- Two of these run side by side across a bag gripper and carry both jaws under the robot's flange plate.
- Datum: the beam's middle; positions are along its length.
- On top: the flange plate, with M8 clearance holes at ±35 and ±85 mm. Also on top, a cross bar 54 mm wide at each end, centred at ±325 mm, with holes 13 mm either side of its middle.
- Underneath: a jaw's bearing block at ±203 mm, with holes 48 mm either side. The blocks bolt up 90 mm below the top plate's underside.
- Load: shutting a jaw puts up to 175 N m of bending into each beam.
- Jaws and cylinders have to be lined up at assembly.
- Low mass matters, as the beams ride at the end of a 3 m arm.
- Yearly need: 400.

Twelve screws come in from two sides, and several of them need adjusting. A slotted aluminium profile answers that without drilling: slot nuts slide in from the end and take M8 screws anywhere along the length.

I choose a 45 x 90 mm section in 6063-T6 with 10 mm slots, standing upright. Its height fills the 90 mm between plate and bearing blocks. One slot on top takes the plate and cross bars, and the one underneath takes the blocks.

Upright, the section modulus is roughly 32,000 mm³, so 175 N m gives about 5.5 MPa. Stiffness is ample, and the hollow core saves mass.

The cross bars reach 325 + 27 = 352 mm from the middle. The beam is sawn to 705 mm and ends level with them. Sawing is the only cut, and the profile is anodised.

CAD program (FreeCAD, mm):

```python
"""Gripper beam."""

import math
import FreeCAD as App
import Part
from FreeCAD import Vector

BEAM_W = 45
BEAM_H = 90
BEAM_L = 705


def polar(r, angle, at=(0, 0)):
    return at[0] + r * math.cos(math.radians(angle)), at[1] + r * math.sin(math.radians(angle))


def ring(pcd, count, at=(0, 0), start=0):
    return [polar(pcd / 2, start + 360 * k / count, at) for k in range(count)]


def outline(*corners, z=0):
    """A face through corners (x, y)."""
    points = [Vector(x, y, z) for x, y in corners]
    return Part.Face(Part.makePolygon(points + points[:1]))


def stock(corners, z0, z1):
    return outline(*corners, z=z0).extrude(Vector(0, 0, z1 - z0))


SLOT_LIP, SLOT_DEPTH = 5, 13


def beam_section():
    """45 x 90 slotted profile, 10 mm slots: its outline and its voids, as corner lists."""
    def t_slot(x, y, angle):
        half = [(0, 5), (-SLOT_LIP, 5), (-SLOT_LIP, 10), (-8, 10), (-SLOT_DEPTH, 5)]
        return [polar(v, angle + 90, polar(u, angle, (x, y))) for u, v in [(u, -v) for u, v in half] + half[::-1]]
    w, h = BEAM_W / 2, BEAM_H / 2
    side = [(w - 2, -h), (w, 2 - h), *t_slot(w, -w, 0), *t_slot(w, w, 0), (w, h - 2), (w - 2, h), *t_slot(0, h, 90)]
    voids = [[(-19, -9), (-12, -9), (-6, -15), (6, -15), (12, -9), (19, -9), (19, 9), (12, 9), (6, 15), (-6, 15), (-12, 9), (-19, 9)]]
    voids += [ring(9, 12, (0, y)) for y in (-w, w)]
    voids += [[(x * u, y * v) for u, v in ((13, 36), (19.5, 36), (19.5, 42), (13, 42))] for x in (-1, 1) for y in (-1, 1)]
    return side + [(-x, -y) for x, y in side], voids


rim, voids = beam_section()

result = stock(rim, -BEAM_L / 2, BEAM_L / 2).cut([stock(v, -BEAM_L / 2, BEAM_L / 2) for v in voids])
Part.show(result)
```
